100,000 a year are needed of this inner half of a toy robot's right thigh, which swings 15 degrees each way under about 2 N; depths run inward from its joint with the outer half, heights from the hip axis. The pelvis brings a hip journal, 7.03 mm at 5 mm and 7.2 at 12.2 where its collar begins, a 5.9 mm pin 11 mm behind the hip that reaches to 2.7 mm and holds a 5 mm link with 7.4 mm eyes centred on the joint, and a 3 mm rod 8.2 mm below the hip that enters to 8 mm, tilts 7.2 degrees fore and aft, and pushes the thigh; a motor plug of 4.5 x 5.8 mm passes 8.5 ahead and 3.5 below. At the knee, 49 mm below, a journal grows from 7.3 mm to 7.55 at a 10 mm boss on the shin's cheek, whose face lies 9.95 mm in, and the outer half offers 2.4 mm holes (12 ahead, 36 below; 9 ahead, 6.5 above) and a 2.3 mm tapping screw (4.6 ahead, 13 below).

This half is full of openings, and moulded ABS forms them all in the direction of draw. The hip bore sits in a 10 mm boss, about 6 mm long, with 0.15 mm of play on the journal's taper; the face stops about 0.3 mm short of the collar.

The pushing rod gets a window 3.2 mm wide at a waist 10.4 mm deep. From there it flares 8 degrees both ways, more than the rod's 7.2, so the rod always pushes at the waist and cannot jam on an edge. The window is 4.3 mm high, since the rod slides a little as the thigh turns.

Behind the hip the wall is left open for pin and link. A slanted window of 5.2 x 8.4 mm lets the plug through.

The knee tongue is 9.8 mm deep, 0.15 mm off the boss on the shin's cheek. Two 2.34 mm pegs, stiffened by webs, locate the outer half, and a 4.6 mm boss with a 1.9 mm pilot takes the screw.

The model, in CadQuery:

```python
"""Thigh inner right."""

import math
import cadquery as cq

WALL = 1.5
RIB = 1.1
DRAFT = 1.0
CORE_DRAFT = 0.7                # bosses, bores and deep flat faces
SHUT_OFF = 3.5                  # the edges of openings, where the mould's halves shut on each other
CLOSE = 0.15
SEAM = 0.1                      # between the thigh's front edge and the shin, at the end of the stride
SLIP = 0.06                     # a peg under its hole, in which it is cemented or only locates
PEG_D, PEG_POST = 2.4, 3
SCREW_D = 2.3
PILOT_D = 1.9
BOSS_D = 4.6
TUBE_D = 7.2
SPIGOT = 0.8
LEG_X = 28
HIP_Z = 135
THIGH = 49
STRIDE = 15
KNEE_Z = HIP_Z - THIGH * math.cos(math.radians(STRIDE))
LINK_HALF = 2.5
ROD_D = 3
ROCKER_DROP = 8.2
ROCKER_ARM = 17.6
ROCKER_HALF = ROD_D / 2
THIGH_ROWS = [(-53, -20, 8, 12.8, 12, 4.8), (-40, -20.3, 9.3, 13.2, 12, 4.4), (-28, -20.6, 12.3, 14, 12, 3.7), (-14, -20, 15.3, 14.6, 12, 3.2), (0, -17.8, 16, 14.4, 11.9, 3.1),
              (7, -15, 14, 13.2, 11.6, 3), (11.5, -11, 10.3, 11.2, 10.4, 2.8), (14.1, -6, 5.4, 7.5, 7.4, 2.5), (14.9, -2, 1.4, 2.2, 2.2, 2.2)]
THIGH_SCREW, THIGH_PEGS, KNEE_HALF = (-4.6, -13), [(-12, -36), (-9, 6.5)], 9.8
SHIN_TOP = 86
HUB_R = 10.5


def sin(degrees):
    return math.sin(math.radians(degrees))


def cos(degrees):
    return math.cos(math.radians(degrees))


def tan(degrees):
    return math.tan(math.radians(degrees))


def polar(r, degrees, about=(0, 0)):
    return about[0] + r * cos(degrees), about[1] + r * sin(degrees)


def even(rows, step):
    """Rows at even steps, on curves that pass through the given ones and never overshoot them."""
    steps = [math.hypot(b[0] - a[0], max(abs(v - u) for u, v in zip(a[1:], b[1:]))) for a, b in zip(rows, rows[1:])]
    rates = [[(v - u) / h for u, v in zip(a, b)] for a, b, h in zip(rows, rows[1:], steps)]
    slopes = [rates[0], *([2 * p * q / (p + q) if p * q > 0 else 0 for p, q in zip(a, b)] for a, b in zip(rates, rates[1:])), rates[-1]]
    out, count = [], max(round(sum(steps) / step), 5)
    for i in range(count):
        s, k = i * sum(steps) / (count - 1), 0
        while k < len(steps) - 1 and s > steps[k]:
            s, k = s - steps[k], k + 1
        t, h = s / steps[k], steps[k]
        out.append([(1 + 2 * t) * (1 - t) ** 2 * a + t * (1 - t) ** 2 * h * p + t * t * (3 - 2 * t) * b + t * t * (t - 1) * h * q for a, b, p, q in zip(rows[k], rows[k + 1], slopes[k], slopes[k + 1])])
    return out


def inset_rows(rows, by, ways):
    """Rows moved in square to the skin. ways: for each size after the station, the way that is outward."""
    out = []
    for k, row in enumerate(rows):
        a, b = rows[max(k - 1, 0)], rows[min(k + 1, len(rows) - 1)]
        slopes = [way * (b[i] - a[i]) / (b[0] - a[0]) for i, way in enumerate(ways, 1)]
        mean = sum(slopes) / len(slopes)
        shift = by * mean / math.hypot(1, mean)
        out.append((row[0] + shift, *(v + way * (s * shift - by * math.hypot(1, s)) for v, way, s in zip(row[1:], ways, slopes)), *row[len(ways) + 1:]))
    return out


def bow(y, fine, count=12):
    """The closed section at y whose curved side follows the dense points (x, z), from the parting back to it."""
    fine = [cq.Vector(x, y, z) for x, z in fine]
    run = [0]
    for a, b in zip(fine, fine[1:]):
        run.append(run[-1] + (b - a).Length)
    points = [fine[0]]
    for k in range(1, count):
        s = run[-1] * k / count
        i = max(j for j, length in enumerate(run) if length <= s)
        points.append(fine[i] + (fine[i + 1] - fine[i]) * ((s - run[i]) / (run[i + 1] - run[i])))
    points.append(fine[-1])
    ways = [cq.Vector(-tan(3 * DRAFT), 0, way).normalized() * (run[-1] / count) for way in (1, -1)]
    curve = cq.Edge.makeSpline(points, tangents=ways, parameters=list(range(count + 1)), scale=False)
    return cq.Wire.assembleEdges([curve, cq.Edge.makeLine(fine[-1], fine[0])])


def arch(y, x0, x1, high, n):
    """A section that rises from the parting with draft; n = 2 is an ellipse, 4 nearly square."""
    fine = []
    for k in range(181):
        rise = sin(k) ** (2 / n) if 0 < k < 180 else 0
        half = (x1 - x0) / 2 - tan(2 * DRAFT) * high * rise
        fine.append(((x0 + x1) / 2 + half * math.copysign(abs(cos(k)) ** (2 / n), cos(k)), high * rise))
    return bow(y, fine)


def skin(rows, half=1, inset=0, step=4):
    """Half of a sculpted body, lofted along Y and standing on the parting. half: 1 takes the first height of each row, -1 the second."""
    rows = inset_rows([(*r[:3], r[3 if half > 0 else 4], r[5]) for r in rows], inset, (-1, 1, 1))
    return cq.Workplane(obj=cq.Solid.makeLoft([arch(*row) for row in even(rows, step)]))


def outline(points):
    """A closed outline through corners (x, y) or (x, y, radius)."""
    marks = []
    for k, p in enumerate(points):
        before, here, after = (cq.Vector(q[0], q[1], 0) for q in (points[k - 1], p, points[(k + 1) % len(points)]))
        r, a, b = p[2] if len(p) > 2 else 0, (before - here).normalized(), (after - here).normalized()
        half = a.getAngle(b) / 2
        marks.append((here + a * (r / math.tan(half)), here + (a + b).normalized() * (r / math.sin(half) - r), here + b * (r / math.tan(half))) if r else (here,))
    edges = []
    for mark, following in zip(marks, marks[1:] + marks[:1]):
        edges += [cq.Edge.makeThreePointArc(*mark)] if len(mark) > 1 else []
        edges.append(cq.Edge.makeLine(mark[-1], following[0]))
    return cq.Wire.assembleEdges(edges)


def grown(points, by):
    """The points of an outline, moved outward by a distance."""
    turn = math.copysign(1, sum(a[0] * b[1] - a[1] * b[0] for a, b in zip(points, points[1:] + points[:1])))
    out = []
    for k, p in enumerate(points):
        before, here, after = (cq.Vector(q[0], q[1], 0) for q in (points[k - 1], p, points[(k + 1) % len(points)]))
        a, b = (here - before).normalized(), (after - here).normalized()
        n, m = cq.Vector(a.y, -a.x, 0) * turn, cq.Vector(b.y, -b.x, 0) * turn
        q = here + (n + m) * (by / (1 + n.dot(m)))
        convex = math.copysign(1, a.cross(b).z * turn)
        out.append((q.x, q.y, max(p[2] + by * convex, 0.15)) if len(p) > 2 and p[2] else (q.x, q.y))
    return out


def rect(x0, x1, y0, y1):
    return [(x0, y0), (x1, y0), (x1, y1), (x0, y1)]


def moved(points, x=0, y=0, angle=0):
    """Points turned about the origin, then shifted."""
    return [(x + p[0] * cos(angle) - p[1] * sin(angle), y + p[0] * sin(angle) + p[1] * cos(angle), *p[2:]) for p in points]


def tiers(points, levels):
    """A body through an outline at levels (z, how far it is moved in there)."""
    wires = [outline(grown(points, -by)).moved(cq.Location((0, 0, z))) for z, by in levels]
    return cq.Workplane(obj=cq.Solid.makeLoft(wires, True))


def mesa(points, z0, z1, draft=DRAFT):
    """An outline raised from z0 to z1, narrowing by its draft; with a negative draft it widens."""
    return tiers(points, [(z0, 0), (z1, abs(z1 - z0) * tan(draft))])


def rib(points, z0, z1):
    """A rib with its edge at z0 that thickens toward its root at z1."""
    return mesa(points, z0, z1, -CORE_DRAFT)


def turned(profile, at=(0, 0)):
    """A body of revolution about Z at a place, from its profile (radius, z)."""
    return cq.Workplane("XZ").polyline(profile).close().revolve(360, (0, 0, 0), (0, 1, 0)).translate((*at, 0))


def mouth(at, d, z, way, size):
    """The lead-in of a hole that begins at z and runs the given way."""
    return turned([(0, z - way * 0.1), (d / 2 + size + 0.1, z - way * 0.1), (d / 2 - 0.1, z + way * (size + 0.1)), (0, z + way * (size + 0.1))], at)


def post(at, d, z0, z1, draft=CORE_DRAFT):
    """A round post, d across at z0, that narrows toward z1; with a negative draft it widens."""
    return turned([(0, z0), (d / 2, z0), (d / 2 - abs(z1 - z0) * tan(draft), z1), (0, z1)], at)


def peg(at, d, z0, z1):
    """A peg from its root at z0, with a lead-in at z1; a short one in a close hole has no draft."""
    lead = math.copysign(0.3, z1 - z0)
    return turned([(0, z0), (d / 2, z0), (d / 2, z1 - lead), (d / 2 - 0.3, z1), (0, z1)], at)


def hoop(at, outer, inner, z0, z1, draft=CORE_DRAFT):
    """A ring with its edge at z0 that thickens toward its root at z1."""
    more = abs(z1 - z0) * tan(draft)
    return turned([(inner / 2, z0), (outer / 2, z0), (outer / 2 + more, z1), (inner / 2 - more, z1)], at)


def boss(at, meet, root):
    return post(at, BOSS_D, meet, root, -CORE_DRAFT)


def pilot(at, meet, depth):
    return turned([(0, meet), (SCREW_D / 2, meet), (PILOT_D / 2, meet + 0.3), (PILOT_D / 2 - depth * tan(CORE_DRAFT), meet + depth), (0, meet + depth)], at)


HIP_ROOT, HIP_TAPER = LEG_X - 12.2, 0.012   # where the hip's journal begins, and what its radius loses in a millimetre
LEAD_HOLE = (-8.5, -3.5)


def hip_radius(z):
    """Of the hip's journal, at a distance from the middle of the pelvis."""
    return TUBE_D / 2 - HIP_TAPER * (z - HIP_ROOT)


KNEE = (0, -THIGH)
KNEE_MEET = 3.5
KNEE_D = TUBE_D + 2 * (KNEE_MEET + SPIGOT) * tan(CORE_DRAFT)               # the shin's journal, on the parting
ROCKER_WINDOW, ROCKER_WAIST, ROCKER_FLARE = rect(-ROCKER_HALF - 0.1, ROCKER_HALF + 0.1, -ROCKER_DROP - 2.3, -ROCKER_DROP + 2), LEG_X - ROCKER_ARM, 8


def knee_tongue(inset=0):
    """The part of the thigh that turns between the shin's hubs and closes the gap in front."""
    front = [(*polar(17.6, a, KNEE), 12) for a in (188, 168)]
    line = [(*polar(17.4, 203, KNEE), 1.7), *front, (-13.5, -THIGH + 16, 1.7), (6, -THIGH + 16, 1.7), (7.6, -THIGH - 1, 8), (3, -THIGH - 7.6, 6)]
    return mesa(grown(line, -inset), 0, KNEE_HALF - inset, CORE_DRAFT)


def thigh_body(half, inset=0):
    """Its front edge comes down on the shin at the end of the stride."""
    front = moved([(-30, SHIN_TOP - KNEE_Z + SEAM), (-6, SHIN_TOP - KNEE_Z + SEAM)], *KNEE, -STRIDE)
    line = grown([*front, (4, -THIGH + 7.2), (30, -THIGH + 13), (30, 30), (-30, 30)], -inset)
    return (
        skin(THIGH_ROWS, half, inset)
        .intersect(mesa(line, 0, 16, CORE_DRAFT))
        .cut(post(KNEE, 2 * (HUB_R + 0.4 + inset), 0, 16, -CORE_DRAFT))
        .union(knee_tongue(inset))
    )


def thigh_notches():
    """The slot for the link behind the knee, and the way down for the motor's leads."""
    slot = [(5.6, -THIGH - 3), (14, -THIGH - 3), (14, -THIGH + 16.5), (3, -THIGH + 16.5), (3, -THIGH + 5.5), (5.3, -THIGH + 2.4)]
    return [
        cq.Workplane("XY").polyline(slot).close().extrude(LINK_HALF + 0.4),
        cq.Workplane("XY").box(6, 5, 2.2, centered=False).translate((-12.5, -THIGH - 9, 0)),
    ]


def hip_window():
    """The opening behind the hip for the pelvis's pin and the link's eye."""
    return mesa([(6.5, -9.2, 0.5), (20, -9.2), (20, 16), (6.5, 16)], 0, 14, -SHUT_OFF)


def knee_window():
    return cq.Workplane("XY").box(4.4, 5.6, 5.4, centered=False).translate((-19, -THIGH - 3.4, 5.6))


def knee_bore():
    return post(KNEE, KNEE_D + CLOSE, 0, 12, -CORE_DRAFT).union(mouth(KNEE, KNEE_D + CLOSE + 0.2, KNEE_HALF, -1, 0.3))


def lead_window():
    return (
        cq.Workplane("XY")
        .box(5.2, 8.4, 5.5, centered=(True, True, False))
        .edges("|Z").fillet(1)
        .rotate((0, 0, 0), (0, 0, 1), 22)
        .translate((*LEAD_HOLE, 7.5))
    )


def make_thigh_inner_right():
    webs = [rib(moved(rect(0, 9, -RIB / 2, RIB / 2), *at, angle), 0.5, 16) for at, angle in zip((*THIGH_PEGS, THIGH_PEGS[1]), (180, 180, 90))]
    inside = [*webs, post((0, 0), 10, 6, 16, -CORE_DRAFT), rib(grown(ROCKER_WINDOW, 1.4), 8.4, 16), hoop(KNEE, 10, 6, 0, 12), boss(THIGH_SCREW, 0, 16), *(post(at, PEG_POST, 0, 16, -CORE_DRAFT) for at in THIGH_PEGS)]
    hollow = thigh_body(-1, WALL)
    for shape in inside:
        hollow = hollow.cut(shape)

    part = thigh_body(-1).cut(hollow)
    for opening in [*thigh_notches(), hip_window(), knee_window(), pilot(THIGH_SCREW, 0, 10.3), knee_bore(), lead_window()]:
        part = part.cut(opening)
    part = part.cut(turned([(0, 5), *((hip_radius(LEG_X - z) + CLOSE / 2, z) for z in (5, 13)), (0, 13)]))
    part = part.cut(tiers(ROCKER_WINDOW, [(z, -abs(z - ROCKER_WAIST) * tan(ROCKER_FLARE)) for z in (8, ROCKER_WAIST, 13)]))
    for at in THIGH_PEGS:
        part = part.union(peg(at, PEG_D - SLIP, 0, -3))
    return part


result = make_thigh_inner_right()
```
